On the pilot end of a small air valve, one piece has to hold down a solenoid's 9 mm core tube by its 13.5 mm flange, which lies flush in a plastic housing, and give the coil a flat seat on its other side. Measured from the tube's axis along the short and long sides of the housing's 27.5 by 39.5 mm end, M3 screws pass at (7.5, 14.5) and (-7.5, -14.5) mm, a loose 1.5 mm pin that must be shut in lies at (2.2, 12.5), and an actuator's flat face runs 14 mm away along one long side. Air at 8 bar pushes the flange out with π/4 × 13.5² × 0.8 = 115 N, while the air in the housing's 21 mm bore loads the two screws with up to 277 N in all; the valve is hosed down at -10 to 50 °C, and 6,000 are needed a year.

The tube pushes at the middle and the screws hold near two opposite corners, so this piece works in bending. A flat plate does the job, blanked and punched in one stamping from 304 sheet, whose cut edges need no coating against the hose water.

The weakest section runs across the tube's hole, where 27 - 9.3 = 17.7 mm of width is left. At 1.5 mm thick it sees 57.5 × 14.5 / (17.7 × 1.5² / 6) = 126 MPa. A 1 mm sheet would see 283 MPa, above the steel's yield of about 210. The rest of the screws' load comes from the housing close to their heads and hardly bends the plate.

The 9.3 mm hole passes the tube but catches its flange. The outline of 27 by 40 mm covers the flange, shuts in the pin and bares only 0.25 mm of the housing's end on each long side. A 28 mm wide plate would leave no gap to the actuator's face: the screw holes' 0.2 mm of play would let its edge stand out and press on that face. At 27 mm the gap is 0.5 mm, of which the play can take 0.2 mm, or nearly 0.25 mm at a corner if the plate also turns, and the tolerances of screws and punching a little more. A plate as wide as the housing's end, 27.5 mm, would have a gap of only 0.25 mm and nothing left for those tolerances. The 3.4 mm screw holes keep at least 3.8 mm of metal to the edge, enough for clean punching.

The model, in CadQuery:

```python
"""Tube plate."""

import cadquery as cq

SIDES = (1, -1)

BLOCK_T = 28
BLOCK_H = 40
PLATE_W = BLOCK_T - 1  # stays 0.5 clear of the actuator's face
PLATE_T = 1.5
MID_Y = -BLOCK_T / 2
TUBE_D = 9
END_SCREWS = [(MID_Y + s * 7.5, s * 14.5) for s in SIDES]

result = (
    cq.Workplane("XY")
    .rect(PLATE_W, BLOCK_H)
    .extrude(PLATE_T)
    .edges("|Z")
    .fillet(1.5)
    .cut(cq.Workplane("XY").circle((TUBE_D + 0.3) / 2).extrude(PLATE_T))
    .cut(
        cq.Workplane("XY")
        .pushPoints([(y - MID_Y, z) for y, z in END_SCREWS])
        .circle(3.4 / 2)
        .extrude(PLATE_T)
    )
)
```
